- Mounts a small water pump in a floor robot so that its hum doesn't reach the plastic chassis, and keeps it from turning or lifting.
- Pump: a steel can of 21 mm, 23 mm long, 38 g.
- Datum: pump's axis, midway between two upright plates of the chassis. The plates are 2.4 mm thick, 12 mm apart between centres, each with a round-bottomed seat of 24.2 mm, open at the top.
- Level with the datum, 18 mm to one side, stands a screw post. Its top is 1.5 mm below the axis and has a collar 5.2 mm across and 2.5 high. A 7 mm washer is screwed down onto that collar.
- Shock in the post: 40 g, so 15 N.
- Warm can, possible drips. One per robot, 100,000 a year.

Soft rubber has to lie between can and chassis everywhere, including at the screw. I mould one silicone piece that does both: a sleeve and an ear.

The sleeve's bore is 20.4 mm, so it stretches onto the 21 mm can and grips it. Outside it measures 25, which the 24.2 mm seats squeeze. The pump then sits without rattling. At 17 mm long it covers both plates and stands out 1.3 mm at each end, so the can never touches an edge.

The ear is 3 mm thick with a 5.2 mm hole that drops over the collar. A steel strap, described below, takes the washer's place. It stops on the collar at 2.5 mm and presses the rubber by 0.5. The screw can be tight without crushing it, and no metal touches the pump.

Beside the hole the ear has 4 × 3 = 12 mm² left. A straight pull of 15 N makes 1.3 MPa there, which silicone stands. A round mandrel forms the bore.

Against lifting, the ear under a plain washer isn't enough. The seats are open at the top, and an upward shock acts 14.5 mm from the washer's edge: 15 × 14.5 = 218 N mm. On the ear's 9.2 × 3² / 6 = 13.8 mm³ that makes 16 MPa, about twice what silicone bears. The ear folds, and only the squeeze of the seats is left to hold the pump. So the mount has a second piece, a strap of mild steel instead of the washer, 8 mm wide and 1.5 thick, zinc-plated against the drips. From the collar it bends up with an inside radius of 1 mm, which leaves room for a screw head of 5.5, and follows the sleeve at a radius of 12.5 to 5 mm past its top. Between the plates it has 0.8 mm free at each side. Beside its 3.2 mm screw hole it sees 15 × 18 / (4.8 × 1.5² / 6) = 150 MPa, which mild steel stands, and it touches only rubber and the collar. It tips about the collar's far edge, 2.6 mm behind the screw, so the screw pulls on its post with 15 × 20.6 / 2.6 = 119 N. A 3 mm screw holds that if it reaches 5 mm into the plastic, and I ask the chassis's designer for that depth.

The model, in FreeCAD. It builds both pieces: `result` is the sleeve, and `strap.part` is the strap in its place over it:

```python
"""Pump sleeve, drawn where it sits in the robot: z is up, the pump's axis runs along x, and the brief's datum is at (66, 86.5, 26)."""

import FreeCAD as App
import Part
from FreeCAD import Vector

TOP_Z = 73
PUMP_X0, PUMP_X1, PUMP_Y, PUMP_Z, PUMP_D, PUMP_SADDLES = 53, 88, 86.5, 26, 21, (60, 72)
PUMP_SCREW, PUMP_EAR, PUMP_COLLAR, PUMP_SLEEVE_BORE = (66, 104.5), 3, (5.2, 2.5), PUMP_D - 0.6

END = Vector(1, 0, 0)  # the pump's axis

x, y = PUMP_SCREW
x0, x1 = PUMP_SADDLES[0] - 2.5, PUMP_SADDLES[1] + 2.5
sleeve = Part.makeCylinder((PUMP_D + 4) / 2, x1 - x0, Vector(x0, PUMP_Y, PUMP_Z), END)

ear = Part.makeBox(9.2, y + 4.6 - PUMP_Y, PUMP_EAR, Vector(x - 4.6, PUMP_Y, PUMP_Z - PUMP_EAR / 2))
corners = [e for e in ear.Edges if e.BoundBox.ZLength > PUMP_EAR / 2]
ear = ear.makeFillet(3, corners)

bore = Part.makeCylinder(PUMP_SLEEVE_BORE / 2, PUMP_X1 - PUMP_X0, Vector(PUMP_X0, PUMP_Y, PUMP_Z), END)
screw_hole = Part.makeCylinder(PUMP_COLLAR[0] / 2, TOP_Z, Vector(x, y, 0))

result = sleeve.fuse(ear).removeSplitter().cut(bore).cut(screw_hole).removeSplitter()  # the sleeve
Part.show(result)
```
